Upright rod that sets a cutting torch's height by hand, over 150 mm. Heights are from the rod's foot.
- Guide: 25 mm bore, from 33 mm below to 35 mm above the pinion's axis.
- Pinion: module 1, 17 teeth, axis 18.5 mm from the rod's axis; it stands at 51 mm with the torch up and at 201 mm with it down.
- Fixed pin, 4 mm across, 20 mm below the pinion and a quarter turn round from it, its tip 9 mm from the rod's axis. It must stop rotation and end the travel both ways.
- A locking lever presses opposite the pinion.
- A sprung pad, 10 mm across, presses with 100 N on the pin's side, 20 mm above the pinion. It holds the torch up while the lever is open.
- The foot sits 17 mm deep in a 25 mm socket, held by an M5 screw 8 mm up, from the side opposite the pinion.
- It carries 1.2 kg hung 70 mm to the side, in sparks and dust. 40 a year.

A coating would be scraped off in the guide, so the rod is bare 303 stainless, centreless ground to 24.95 mm for 0.05 mm of play, and passivated.

A flat 11 mm from the axis runs the whole length. The rack is cut into it, which puts the pitch line at 10 mm and meets the pinion. The teeth run from about 38 to 215 mm, past both contact points of 51 and 201 mm, so the pinion never climbs off.

A keyway 4.1 mm wide and 4 mm deep takes the pin. Its end centres lie at 31 and 181 mm, 150 mm apart, so one slot both guides the rod and stops it. The side under the lever stays round and smooth. The pad slides over the slot and past its upper end, so the slot's edges are deburred.

The M5 thread crosses the full rod at 8 mm. At 305 mm long, the rod still stands 69 mm above the guide with the torch at its lowest.

The model, in build123d:

```python
"""Rack rod, its foot at z = 0. ROD_Z, KNOB_Z and CLAMP_SCREW_Z are heights above the bench, with the torch at 0 of HEIGHT_RANGE."""

import math
from typing import NamedTuple
from build123d import *

NY = (0, -1, 0)
LOW = (Align.CENTER, Align.CENTER, Align.MIN)
PITCH = {3: 0.5, 4: 0.7, 5: 0.8, 6: 1, 8: 1.25, 10: 1.5, 12: 1.75}
DRILL_POINT = 0.3  # height of a drill's point, in diameters


class Holes(NamedTuple):
    """Equal holes that begin at the points `at` and run along `way`."""

    kind: str
    d: float
    depth: float
    way: tuple
    at: list
    blind: bool = False
    sink: float = 0  # diameter of the countersink or lead-in
    fine: float = 0  # pitch, if it is not the coarse one

    @property
    def pitch(self):
        return self.fine or PITCH[self.d]

    @property
    def core(self):
        return round((self.d - self.pitch) * 20) / 20 if self.kind == "tap" else self.d

    @property
    def drilled(self):
        return self.depth + 2.5 * self.pitch if self.kind == "tap" and self.blind else self.depth


def grid(xs, ys):
    return [(x, y) for x in xs for y in ys]


BACKLASH = 0.06
RACK_MODULE = 1
RACK_PITCH = math.pi * RACK_MODULE
ROD_D = 25
ROD_PLAY = 0.05  # off the rod
ROD_Z = 317
ROD_L = 305
HEIGHT_RANGE = (-24, 126)  # down and up: the nozzle clears a pipe of NPS 12
KNOB_Z = 494
ROD_FLAT = 11
ROD_TEETH = (38, 215)  # from the foot; they face +y, toward the pinion
DOG_Z = -20  # keeps the rod from turning and ends its travel
KEYWAY_W = 4.1
KEYWAY_DEPTH = 4
KEYWAY_ENDS = [KNOB_Z + DOG_Z - ROD_Z - lift for lift in reversed(HEIGHT_RANGE)]
CLAMP_SCREW_Z = 325
ROD_TAP = Holes("tap", 5, ROD_FLAT + ROD_D / 2, NY, [(0, ROD_FLAT, CLAMP_SCREW_Z - ROD_Z)])


def seat(point, out, x=None):
    """A place whose z axis points along `out`."""
    return Plane(origin=point, z_dir=out, x_dir=x).location


def half_section(*corners):
    """The face through corners (radius, z), to be revolved about z."""
    return Face(Wire.make_polygon([(r, 0, z) for r, z in corners]))


def drill(*patterns):
    """Cuts hole patterns into the part being built. Threads stand at their major diameter."""
    for holes in patterns:
        r, core = holes.d / 2, holes.core / 2
        corners = [(0, 0), *([(holes.sink / 2, 0), (r, holes.sink / 2 - r)] if holes.sink else [(r, 0)]), (r, holes.depth)]
        if holes.drilled > holes.depth:
            corners += [(core, holes.depth), (core, holes.drilled)]
        corners.append((0, holes.drilled + (DRILL_POINT * holes.core if holes.blind else 0)))
        with Locations(*[seat(point, holes.way) for point in holes.at]):
            add(Solid.revolve(half_section(*corners), 360, Axis.Z), mode=Mode.SUBTRACT)


def rack_gaps(mesh, first, last):
    """Middles of a rack's gaps between first and last, one of them at `mesh`."""
    return [mesh + k * RACK_PITCH for k in range(math.ceil((first - mesh) / RACK_PITCH), math.floor((last - mesh) / RACK_PITCH) + 1)]


def rack_gap():
    """One gap of a rack whose pitch line is the x axis and whose teeth point to +y."""
    half, slope = (RACK_PITCH / 2 + BACKLASH) / 2, math.tan(math.radians(20))
    root, top = -1.25 * RACK_MODULE, 1.2 * RACK_MODULE
    return Face(Wire.make_polygon([(side * (half + slope * y), y) for side, y in ((-1, root), (1, root), (1, top), (-1, top))]))


with BuildPart() as rod:
    Cylinder((ROD_D - ROD_PLAY) / 2, ROD_L, align=LOW)
    chamfer(rod.edges().filter_by(GeomType.CIRCLE), 1)
    with Locations((0, ROD_FLAT, 0)):
        Box(ROD_D, ROD_D, ROD_L, align=(Align.CENTER, Align.MIN, Align.MIN), mode=Mode.SUBTRACT)
    with BuildSketch(Plane.ZY):
        with Locations(*grid(rack_gaps(KNOB_Z - ROD_Z, *ROD_TEETH), [ROD_FLAT - RACK_MODULE])):
            add(rack_gap())
    extrude(amount=ROD_D / 2, both=True, mode=Mode.SUBTRACT)
    with BuildSketch(Plane.YZ.offset(ROD_D / 2 - KEYWAY_DEPTH)):
        with Locations((0, sum(KEYWAY_ENDS) / 2)):
            SlotOverall(KEYWAY_ENDS[1] - KEYWAY_ENDS[0] + KEYWAY_W, KEYWAY_W, rotation=90)
    extrude(amount=KEYWAY_DEPTH, mode=Mode.SUBTRACT)
    drill(ROD_TAP)

result = rod.part
```
